Our 680 g quadcopter stands on two identical undercarriage pieces, one towards the front and one towards the rear, so we need 100 a year. Each carries a left and a right foot.

Take the middle of the piece, at the flat underside of the body, as datum. The body is 56 mm wide there. Two M3 bolts come down through it, 14 mm to each side, and take their nuts underneath. A drain hole opens in the body a little over 6 mm from the piece's centre line, so stay within 6 mm of that line, fore and aft.

Hold the body at least 19 mm off the ground and spread the feet at least 95 mm for stability. The craft may drop 100 mm and land level, which leaves each piece 0.33 J to absorb without damage. It lands on wet grass and waits in cars at 60 °C.

Absorbing 0.33 J calls for legs that bend, so both legs and the bar between them are one springy piece of ABS. It is printed lying on its side. The beads then run from foot to foot, and landing loads don't pull the layers apart.

The piece is 9 mm wide, inside the 12 mm that the drain allows. The bar is 4 mm thick where the bolts pass. The legs splay outward to 108 mm over the feet and lift the body 21.6 mm. Bending is greatest near the edge of the body, where the leg loses its support, so the leg is deepest at this knee, about 7.4 mm, and tapers towards the foot. Large radii underneath, 4 mm at the bar and 20 mm near the foot, avoid notches. Whether it survives the drop is to be tested.

CAD program (build123d, mm):

```python
"""Landing gear. Two splayed legs on one bar, deepest at the knees.
z = 0 is the ground; the brief's datum, the underside of the body, lies at z = BASE_Z."""

from build123d import *

M3_HOLE = 3.3
BASE_Z = 21.6
BASE_HALF = 28
GEAR_W = 9
GEAR_T = 4
GEAR_FOOT = 54
GEAR_BOLT_Y = 14
HANGING = (Align.CENTER, Align.CENTER, Align.MAX)


def outline(points, radius=0):
    """A polygon with rounded corners; a third number gives a corner its own radius."""
    turning = sum(a[0] * b[1] - b[0] * a[1] for a, b in zip(points, [*points[1:], points[0]]))
    with BuildSketch() as sketch:
        Polygon(*(p[:2] for p in (points if turning > 0 else points[::-1])), align=None)
        for x, y, *own in points:
            if r := own[0] if own else radius:
                fillet(sketch.vertices().sort_by_distance((x, y, 0))[0], r)
    return sketch.sketch


under = BASE_Z - GEAR_T
half = [(BASE_HALF - 0.5, BASE_Z, 2), (GEAR_FOOT, 1.6, 0.8), (GEAR_FOOT, 0, 0.6), (GEAR_FOOT - 4.7, 0, 1), (GEAR_FOOT - 12, 5.4, 20), (GEAR_BOLT_Y + 5, under, 4)]
with BuildPart() as part:
    with BuildSketch(Plane.YZ):
        add(outline([*half, *((-y, z, r) for y, z, r in reversed(half))]))
    extrude(amount=GEAR_W / 2, both=True)
    with Locations((0, GEAR_BOLT_Y, BASE_Z), (0, -GEAR_BOLT_Y, BASE_Z)):
        Cylinder(M3_HOLE / 2, GEAR_T, align=HANGING, mode=Mode.SUBTRACT)

result = part.part
```
